A sliding door in a shop counter needs its field filled. The door's frame is solid wood, glued at the corners, with a sight opening 393 mm wide and 353 high. A groove runs all round the opening's edge, 18 mm deep and 6.8 mm wide.

Both sides are seen: assistants face one and customers look through glass at the other. The counter's joinery is dark and polished. Room humidity swings between 35 and 65 %, and the frame must neither be forced apart nor show a gap. The door is pushed by hand, so keep it light; an occasional knee or carton will press on the middle. Four doors to a counter makes 120 a year.

Solid wood nearly 400 mm wide would move by millimetres between seasons. Plywood hardly moves, so the panel is 6 mm plywood faced with mahogany veneer, sawn to size and varnished.

It measures 425 x 385 mm. That puts 16 mm of each edge into the 18 mm groove and leaves 2 mm of room all round, so the frame can shrink without bearing on it. The 16 mm cover also means no gap can open at the sight line.

The 6 mm thickness slides into the 6.8 mm groove with room for varnish. At about 600 kg/m³ it weighs 0.425 x 0.385 x 0.006 x 600 = 0.6 kg. The edges are hidden, so they need no lipping.

The part in CadQuery (millimetres):

```python
"""Lower panel."""

import cadquery as cq

GLASS_ROOM = 2
DECK_Z = 163
FRAME_Z = 657
TRACK_DEPTH = 5
LOWER_TRACK_H = 29
PANEL_T = 6
PANEL_GROOVE = 18
LOWER_DOOR_W = 515
LOWER_STILE = 61
LOWER_DOOR_Z = DECK_Z + LOWER_TRACK_H - TRACK_DEPTH
LOWER_DOOR_H = FRAME_Z + TRACK_DEPTH - LOWER_DOOR_Z

door_width = LOWER_DOOR_W
door_height = LOWER_DOOR_H
stile = LOWER_STILE
thickness = PANEL_T

width, height = (size - 2 * (stile - PANEL_GROOVE + GLASS_ROOM) for size in (door_width, door_height))

result = cq.Workplane("XY").box(width, height, thickness, centered=(True, True, False))
```
